Closes a fibre-optic plug from behind and anchors its cable. Datum: plug tip z = 0, cable toward +z.

- Housing: cavity 7.2 x 3.2 mm at z = 5.1, opening 0.5° a side to the rear face at 21.9; round bore 4.3 from z = 9.2, same draft; rear flange 10.4 x 6.6. Side windows 2.6 high from z = 8.4; rear edges at z = 10.0, x = ±3.6, raked 10° outward; room to x = ±4.22.
- Ferrule: 7.0 wide, rear at z = 7.0; stop it after 1.6. A 5.2 wide spacer follows it.
- Spring: 4.1 outside, 3.1 inside, rear end at z = 18.3, 11 N.
- Cable jacket: 3.0 diameter, must pass through.
- Crimp: inner hexagon 4.75 across flats, z = 25.8 to 30.3, pinches yarn to 0.03.
- Rubber boot: butts at z = 25.0.
- Cable pull 50 N; or 13 N sideways at z = 36.3.
- Snaps in, can be released. 400,000 a year.

Hooks and yarn anchor in one moulding keep the cable pull on a short path. PBT-GF30 gives stiffness, but allows little strain, so the arms are long: 0.95 mm thick and 8.3 mm from root to hook. Bending them 0.55 mm strains them 1.1%.

The hooks copy the windows' 10 degree rake, so a pull draws them outward. The flange starts 0.2 mm behind the housing, which lets the hooks overshoot and drop in. The arm tips at z = 8.6 stop the ferrule. Six crush ribs follow the cavity's draft with 0.02 mm of bite and stop the tongue rocking.

Behind the flange a post 5.0 mm long carries four ribs, 4.8 mm across, on a 4.5 mm root. These crests stand just over the crimp's 4.75 mm flats and pinch the yarn. The bore is 3.2 mm at the rear and widens forward, so its core pin draws out between the arms. Sideways, 13 N x 14.3 mm puts about 27 MPa on the slotted tongue.

The part in CadQuery (millimetres):

```python
"""Spring push."""

import math
import cadquery as cq

DRAFT = 0.5
PLAY = 0.1  # a side, between mouldings that slide
MT_FLANGE_W = 7.0
MT_FLANGE_H = 3.0
MT_SHOULDER = 5.0
MT_END = 7.0
FERRULE_TRAVEL = 1.6
SIDE_R = 7.0
SLEEVE_END = 18.6
SLEEVE_TRAVEL = 2.5
FLANGE_W, FLANGE_H, FLANGE_T = 10.4, 6.6, 0.8
FLANGE_Z = SLEEVE_END + SLEEVE_TRAVEL
HOUSING_END = FLANGE_Z + FLANGE_T
CAVITY_W, CAVITY_H = MT_FLANGE_W + 2 * PLAY, MT_FLANGE_H + 2 * PLAY
CAVITY_Z = MT_SHOULDER + PLAY
HOOK_Z = 10.0
HOOK_RAKE = 10
MAIN_D = 4.1
MAIN_END = 18.3
SEAM = 0.2  # lets the hooks overshoot and drop in
PUSH_Z, PUSH_END, PUSH_CHAMFER = HOUSING_END + SEAM, 25.0, 1.5
ARM_T, ARM_H, ARM_ROOT_R, ARM_LEAD_IN = 0.95, 3.1, 0.4, 0.25
HOOK_H, HOOK_X, HOOK_LAND, HOOK_ROOT_R = 2.4, 4.15, 0.3, 0.1
TONGUE_SLOT, CRUSH, CRUSH_RIB_R, CRUSH_RIB_X = 2.2, 0.02, 0.4, 3.0
POST_D, POST_L, POST_BORE = 4.5, 5.0, 3.2  # the bore slides back over the jacket while the ferrule is fitted
POST_RIBS, POST_RIB_D, POST_RIB_PITCH, POST_RIB_FLANK = 4, 4.8, 1.0, 0.2
POST_END = PUSH_END + POST_L


def barrel(workplane, width, height):
    """The section of the flanges: two flats between curved sides."""
    x, y = width / 2 - SIDE_R + math.sqrt(SIDE_R**2 - (height / 2) ** 2), height / 2
    return (
        workplane.moveTo(-x, -y)
        .lineTo(x, -y)
        .threePointArc((width / 2, 0), (x, y))
        .lineTo(-x, y)
        .threePointArc((-width / 2, 0), (-x, -y))
        .close()
    )


def turned(outline):
    """A solid of revolution about z, from (radius, z) corners."""
    return cq.Workplane("XZ").polyline(outline).close().revolve(360, (0, 0, 0), (0, 1, 0))


def cavity_draft(z):
    """How far each wall of the housing's cavity has opened at z."""
    return (z - CAVITY_Z) * math.tan(math.radians(DRAFT))


def hook_face(x):
    """The point, x from the axis, of the raked face on which a hook meets its window."""
    return x, HOOK_Z + (x - CAVITY_W / 2) * math.tan(math.radians(HOOK_RAKE))


def push_bore():
    end_r = POST_BORE / 2
    main_r = end_r + (POST_END - MAIN_END) * math.tan(math.radians(DRAFT))
    return turned([(0, MAIN_END), (main_r, MAIN_END), (end_r, POST_END), (0, POST_END)])


def post_ribs():
    """(radius, z) corners along the crimp post's ribs up to its end."""
    root, crest = POST_D / 2, POST_RIB_D / 2
    rib = [(root, POST_RIB_PITCH / 2 + POST_RIB_FLANK), (crest, POST_RIB_PITCH / 2), (crest, POST_RIB_FLANK), (root, 0)]
    return [(r, POST_END - k * POST_RIB_PITCH - back) for k in reversed(range(POST_RIBS)) for r, back in rib]


outer, inner, tip = CAVITY_W / 2, CAVITY_W / 2 - ARM_T, MT_END + FERRULE_TRAVEL
flange_t, rear_r = PUSH_END - PUSH_Z, FLANGE_W / 2 - PUSH_CHAMFER
sunk = CRUSH_RIB_R - cavity_draft(MAIN_END) - CRUSH

# Flange, coned at 45 degrees toward the boot
push = barrel(cq.Workplane("XY", origin=(0, 0, PUSH_Z)), FLANGE_W, FLANGE_H).extrude(flange_t)
push = push.intersect(turned([(0, PUSH_Z), (rear_r + flange_t, PUSH_Z), (rear_r, PUSH_END), (0, PUSH_END)]))

# Slotted tongue with the main spring's seat, and two hooked arms whose tips stop the ferrule
tongue = (
    cq.Sketch()
    .rect(CAVITY_W, ARM_H)
    .circle(MAIN_D / 2 + PLAY)
    .rect(TONGUE_SLOT, FLANGE_H, mode="s")
    .clean()
)
push = push.union(cq.Workplane("XY", origin=(0, 0, MAIN_END)).placeSketch(tongue).extrude(PUSH_Z - MAIN_END))
arm = (
    cq.Workplane("XZ", origin=(0, ARM_H / 2, 0))
    .polyline([(inner + ARM_LEAD_IN, tip), (outer, tip), (outer, MAIN_END), (inner, MAIN_END), (inner, HOOK_Z)])
    .close()
    .extrude(ARM_H)
)
push = push.union(arm).union(arm.mirror("YZ"))
roots = cq.selectors.BoxSelector(
    (-inner - PLAY, -ARM_H, MAIN_END - PLAY), (inner + PLAY, ARM_H, MAIN_END + PLAY)
)
push = push.edges("|Y").edges(roots).fillet(ARM_ROOT_R)
hook = (
    cq.Workplane("XZ", origin=(0, HOOK_H / 2, 0))
    .polyline([(outer, tip), (HOOK_X, HOOK_Z - HOOK_LAND), hook_face(HOOK_X), hook_face(outer), (outer, MAIN_END), (inner, HOOK_Z)])
    .close()
    .extrude(HOOK_H)
    .edges(cq.selectors.NearestToPointSelector((outer, 0, HOOK_Z)))
    .fillet(HOOK_ROOT_R)
)
push = push.union(hook).union(hook.mirror("YZ"))

# Six crush ribs follow the cavity's draft and wedge the tongue, so that a side pull doesn't rock the hooks
rib_x, rib_y = CAVITY_W / 2 - sunk, CAVITY_H / 2 - sunk
crush_ribs = (
    cq.Workplane("XY", origin=(0, 0, MAIN_END))
    .pushPoints([(-rib_x, 0), (rib_x, 0)] + [(x, y) for x in (-CRUSH_RIB_X, CRUSH_RIB_X) for y in (-rib_y, rib_y)])
    .circle(CRUSH_RIB_R)
    .extrude(PUSH_Z - MAIN_END, taper=-DRAFT)
)
push = push.union(crush_ribs)

# Ribbed crimp post
push = push.union(turned([(0, PUSH_END), (POST_D / 2, PUSH_END), *post_ribs(), (0, POST_END)]))
push = push.cut(push_bore())

result = push
```
